- Hinge pin between a robot's elbow triangle and the rod that levels its tool. It also carries the buffer that ends the forearm's lift.
- Distances run from the triangle's outer face towards the forearm:
  - 0 to 39 mm: reamed 17 mm bore in the triangle's eye, which is 46 mm across
  - 39 to 45 mm: spacer
  - 45 to 55 mm: ball bearing 6003 in the rod, bore 17 mm
  - 55 to 81 mm: spacer that carries the buffer
  - from 81 mm: self-locking shaft nut M17 x 1, 7.4 mm high
- The forearm passes at 98 mm, but only near the top of its lift. Lowered to 40 degrees below level, it is over 100 mm clear of the pin's axis.
- Loads: 1.5 kN from the rod at 50 mm; 2.6 kN from the buffer at 71 mm, when the forearm overruns.
- Fitters change the bearing on site, with hand tools.
- 300 needed a year.

The bearing sets the diameter at 17 mm, so the check is whether that is enough. The buffer is the worst case: 2.6 kN acts 32 mm outside the eye and bends the pin with 83 N m. On a 17 mm section that is about 173 MPa, which suits 42CrMo4. The pin is turned, and its shank is ground to 16.98 mm so that it slides into the reamed bore.

A flat head of 46 mm covers the eye and is only 4 mm thick. One nut clamps eye, spacers and bearing ring against it. The shank runs 10 mm past the nut's seat, which gives the nut its full thread and ends at 91 mm, 7 mm short of the forearm.

The flat head offers no grip, so the threaded end has a slot 2.5 mm wide. With the forearm lowered out of the way, a screwdriver holds the pin there while the nut is turned.

The model, in CadQuery:

```python
"""Long pin."""

import cadquery as cq

SLIP = 0.02  # comes off a shaft or spigot that slides into an H7 bore
PIN_D = 17
PIN_HEAD = 46
PIN_HEAD_T = 4
PIN_THREAD = 10
PIN_FAR = 123
PIN_SLOT, PIN_SLOT_DEPTH = 2.5, 2  # a screwdriver holds the pin while its nut is tightened
ROD_NEAR = 64
ROD_BEARING_AT = 4
BUFFER_SPACER_T = 26
FRONT_NUT = ROD_NEAR + ROD_BEARING_AT - BUFFER_SPACER_T

LONG_GRIP = PIN_FAR - FRONT_NUT


def pin_profile(grip, head_d):
    """From the threaded end (M17 x 1) to the head, whose underside is z = 0."""
    r, head, end = (PIN_D - SLIP) / 2, head_d / 2, grip + PIN_THREAD
    return [(0, end), (r - 0.8, end), (r, end - 0.8), (r, 0), (head, 0), (head, 0.8 - PIN_HEAD_T), (head - 0.8, -PIN_HEAD_T), (0, -PIN_HEAD_T)]


grip = LONG_GRIP
head_d = PIN_HEAD
end = grip + PIN_THREAD

pin = (
    cq.Workplane("XZ")
    .polyline(pin_profile(grip, head_d))
    .close()
    .revolve(360, (0, 0, 0), (0, 1, 0))
)
slot = (
    cq.Workplane("XY", origin=(0, 0, end - PIN_SLOT_DEPTH))
    .rect(2 * PIN_D, PIN_SLOT)
    .extrude(PIN_SLOT_DEPTH)
)

result = pin.cut(slot)
```
